Users fix a centrifuge rotor to its motor with a 5 mm hex key, at 5 N m. The same part has to free the rotor when its taper sticks, and must never come away from the rotor.

Heights are from the seat on top of the rotor's hub:
- motor shaft: M8 x 1.25 thread, starting at -17 mm and at least 15 mm deep;
- hub: 9 mm hole below the seat;
- chamber above the seat: 24 mm wide, with its ceiling at 8 mm;
- above the ceiling: a 14.5 mm hole to the rotor's top face at 23 mm.

The key comes from above. At least 5 mm of shank should still be in the shaft when it starts to push the rotor off. The part is washed and autoclaved with the rotor. 300 a year.

One collar does three jobs. At 18 mm across it passes neither the 9 mm hole below nor the 14.5 mm hole above, so the screw is captive. Tightened, it presses on the hub. Undone, it pushes against the chamber's ceiling and jacks the rotor off.

The collar is 3 mm thick, which leaves 5 mm of travel, or four turns. The shank is 29 mm long and enters the shaft by 12 mm, so 7 mm remain when jacking starts.

5 N m gives about 3.1 kN. At the 6.2 mm waist under the collar, which is also the thread's run-out, that is about 103 MPa in tension, low for 17-4PH, and this steel stands the washing.

The screw is turned from bar. The 14 mm head rises 3 mm above the rotor. Its socket is broached 5.1 mm across flats and 6 mm deep, over a pilot hole drilled to 8 mm that takes the chips.

CAD program (CadQuery, mm):

```python
"""Tie-down screw."""

from math import cos, radians, tan
import cadquery as cq

EDGE, BREAK = 1, 0.5  # chamfers on outlines, and on small edges
DRILL_POINT = 140
SPIGOT_H = 3
YOKE_T = 26
HEAD_D, HEAD_PROUD = 14, 3
KEY_AF, KEY_DEPTH, KEY_PILOT, KEY_DRILLED, KEY_MOUTH = 5.1, 6, 5.2, 8, 7  # for a 5 mm hex key, ISO 2936
COLLAR_D, COLLAR_T = 18, 3  # keeps it captive and jacks the rotor off its cone
SHANK_D = 8
SHANK_L = 29
THREAD_L = 26
WAIST_D = 6.2
HEAD_TOP = YOKE_T - SPIGOT_H + HEAD_PROUD


def point_length(d):
    return d / 2 / tan(radians(DRILL_POINT / 2))


def turned(profile):
    """A solid of revolution about z, from its (radius, z) corners."""
    return cq.Workplane("XZ").polyline(profile).close().revolve(360, (0, 0, 0), (0, 1, 0))


shank, waist, collar, head, pilot = SHANK_D / 2, WAIST_D / 2, COLLAR_D / 2, HEAD_D / 2, KEY_PILOT / 2
floor = HEAD_TOP - KEY_DRILLED
blank = turned([(0, -SHANK_L), (shank - EDGE, -SHANK_L), (shank, EDGE - SHANK_L), (shank, THREAD_L - SHANK_L),
                (waist, THREAD_L - SHANK_L), (waist, 0), (collar, 0), (collar, COLLAR_T), (head, COLLAR_T),
                (head, HEAD_TOP - BREAK), (head - BREAK, HEAD_TOP), (KEY_MOUTH / 2, HEAD_TOP),
                (pilot, HEAD_TOP - KEY_MOUTH / 2 + pilot), (pilot, floor), (0, floor - point_length(KEY_PILOT))])
key = (
    cq.Workplane("XY")
    .workplane(offset=HEAD_TOP)
    .polygon(6, KEY_AF / cos(radians(30)))
    .extrude(-KEY_DEPTH)
)

result = blank.cut(key)
```
